An air hose reaches a robot's gripper inside a corrugated conduit, 34.5 mm across. The conduit comes down onto the gripper's flat top plate at 15° and must be anchored there at that angle, so that it isn't kinked at its end.

A bought P-clip holds it. The clip is 20 mm wide along the conduit. Its M5 screw sits 26 mm to one side of the conduit's axis, and its lug is 2 mm thick.

The top plate is 6 mm aluminium and may be drilled for M5 screws. Nothing may need access from below once the clip is on, except the nuts that hold your part.

The conduit's free loop is about 1 m long and swings with every wrist move. Allow a pull of 30 N at the clip in any direction. Indoor use; one a gripper, 1,000 a year.

The clip needs a small surface tilted at 15°, and a strip with one bend gives it. I laser-cut it from 2 mm stainless 304, which needs no coating, and bend it by 15°.

The foot is 20 mm long, with two holes for M5 screws 24 mm apart. The slope is 36 mm long. The clip's middle lies 26 mm up it, so the slope supports the clip over its full 20 mm.

That distance also makes room beneath. The clip's M5 nut and the end of its 10 mm screw fit between slope and plate, with about half a millimetre to spare.

The part is 48 mm wide and reaches farther to the side where the clip's screw sits, leaving 7 mm from hole to edge.

The 30 N pull acts on the conduit's axis, 18.5 mm above the slope, and bends the strip most at the foot's row of screws. In the worst direction its lever there is 41 mm, which gives 30 × 41 = 1,230 N mm. The two holes leave 37 mm of width, a section of 37 × 2² / 6 = 24.7 mm³, so that is 50 MPa. Stainless 304 yields at about 210 MPa.

The part in build123d (millimetres):

```python
"""Conduit ramp."""

import math
from dataclasses import dataclass
from build123d import *

STANDS, HANGS = (Align.CENTER, Align.CENTER, Align.MIN), (Align.CENTER, Align.CENTER, Align.MAX)
G18, G14 = 9.728, 13.157  # ISO 228 pipe threads G1/8 and G1/4
PITCH = {2: 0.4, 2.5: 0.45, 3: 0.5, 4: 0.7, 5: 0.8, 6: 1, 8: 1.25, 10: 1.5, G18: 0.907, G14: 1.337}
CLEAR = {2: 2.4, 2.5: 2.9, 3: 3.4, 4: 4.5, 5: 5.5, 6: 6.6, 8: 9, 10: 11}
RAMP_SLOPE = 15
RAMP_T, RAMP_SIDES, RAMP_FOOT, RAMP_L, RAMP_SCREWS = 2, (-12, 36), 20, 36, [(0, 12), (24, 12)]
CLIP_SCREW = (26, -26)


def sin(degrees):
    return math.sin(math.radians(degrees))


def cos(degrees):
    return math.cos(math.radians(degrees))


def tan(degrees):
    return math.tan(math.radians(degrees))


def above(z):
    return Plane.XY.offset(z)


@dataclass
class Holes:
    """Like holes in one face. A tapped hole's depth is that of its thread."""
    name: str
    face: Plane
    points: list
    d: float
    depth: float
    kind: str = "drilled"  # or tapped, reamed, bored
    through: bool = False
    counterbore: tuple = None
    countersink: float = 0
    fine: float = 0

    pitch = property(lambda h: h.fine or PITCH[h.d])
    core = property(lambda h: round(h.d - h.pitch + 0.001, 1 if h.d > 3 else 2) if h.kind == "tapped" else h.d)
    drilled = property(lambda h: h.depth + (1.5 * h.pitch + 0.1 if h.kind == "tapped" and not h.through else 0))
    places = property(lambda h: [h.face.location * Pos(x, -y if h.face.z_dir.Z < -0.5 else y) for x, y in h.points])


def drill(*groups):
    for holes in groups:
        with Locations(*holes.places):
            Cylinder(holes.d / 2, holes.depth, align=HANGS, mode=Mode.SUBTRACT)
            if holes.drilled > holes.depth:
                Cylinder(holes.core / 2, holes.drilled, align=HANGS, mode=Mode.SUBTRACT)
            if holes.countersink:
                Cone(holes.d / 2, holes.countersink / 2, (holes.countersink - holes.d) / 2, align=HANGS, mode=Mode.SUBTRACT)
            if holes.counterbore:
                with Locations((0, 0, -holes.counterbore[1])):
                    Cylinder(holes.counterbore[0] / 2, holes.counterbore[1] + 3, align=STANDS, mode=Mode.SUBTRACT)


def outline(points, plane=Plane.XZ):
    with BuildSketch(plane) as sketch:
        with BuildLine():
            Polyline(*[p[:2] for p in points], close=True)
        make_face()
        for x, y, radius in (p for p in points if len(p) == 3):
            fillet(sketch.vertices().sort_by_distance((x, y))[0], radius)
    return sketch.sketch


RAMP_FACE = Plane((0, 0, RAMP_T), x_dir=(1, 0, 0), z_dir=(0, sin(RAMP_SLOPE), cos(RAMP_SLOPE)))

tip, under = (tuple(RAMP_FACE.from_local_coords((0, -RAMP_L, z)))[1:] for z in (0, -RAMP_T))
side = [(-RAMP_T * tan(RAMP_SLOPE / 2), 0, 2 * RAMP_T), (RAMP_FOOT, 0), (RAMP_FOOT, RAMP_T), (0, RAMP_T, RAMP_T), tip, under]
with BuildPart() as part:
    extrude(outline(side, Plane.YZ.offset(RAMP_SIDES[0])), RAMP_SIDES[1] - RAMP_SIDES[0])
    drill(Holes("frame screws", above(RAMP_T), RAMP_SCREWS, CLEAR[5], RAMP_T), Holes("clip screw", RAMP_FACE, [CLIP_SCREW], CLEAR[5], RAMP_T))

result = part.part
```
